Oil from a splash-fed bearing must not creep along the shaft into a vacuum pump's gas space. A turning piece beside each bearing has to fling it off. Distances run from its gas-side face.

- Shaft: 45.01 mm diameter, 2,890 rpm.
- It fills exactly 12 mm between a sleeve and the bearing's inner ring, whose flat face runs from 47 to at least 54.5 in diameter. Its length helps to set a 0.2 mm rotor gap.
- The stack is clamped with 30 kN.
- A fixed lip of 74 outside diameter ends up to 1 mm before the gas-side face. Its mouth, 69 wide, leads to the piston rings.
- A drained gutter of 102 diameter surrounds the first 7 mm.
- It goes in from the bearing's side, through a bore of 78.
- 1,600 a year.

The piece is both a spacer and a slinger, so it is turned whole from C45 tube. Its rim is 74 mm across. That covers the 69 mm mouth leading to the piston rings, yet passes the 78 mm bore with 2 mm all round.

The rim stands at the gas-side end, in the gutter, and is 1 mm thick at its edge. At 2,890 rpm oil leaves it at π × 0.074 × 48.2 = 11 m/s. Toward the bearing a cone falls to a 54 mm collar, so oil arriving there climbs outward to the rim.

The collar stays within the bearing's inner ring. It bears on about 555 mm² of that ring's face, which carries 30 kN at 54 MPa. Both faces are ground to length, since any error goes straight into the rotor's gap. The 45.04 mm bore slides on by hand.

The model, in CadQuery:

```python
"""Oil thrower."""

import cadquery as cq

JOURNAL_D = 45
SLIP = 0.04
THROWER_AT = 190
THROWER_D = 74
THROWER_T = 2
SHOULDER_D = 54
BEARING_AT = 202


def section(points):
    """Half the section of a round piece, as (radius, z)."""
    return cq.Workplane("XZ").polyline(points).close()


bore, length = (JOURNAL_D + SLIP) / 2, BEARING_AT - THROWER_AT
thrower = (
    section([(bore, 0), (THROWER_D / 2, 0), (THROWER_D / 2, THROWER_T / 2), (SHOULDER_D / 2, 1.5 * THROWER_T), (SHOULDER_D / 2, length),
             (bore, length)])
    .revolve(360, (0, 0, 0), (0, 1, 0))
    .edges(cq.selectors.RadiusNthSelector(0))
    .chamfer(0.5)
)

result = thrower
```
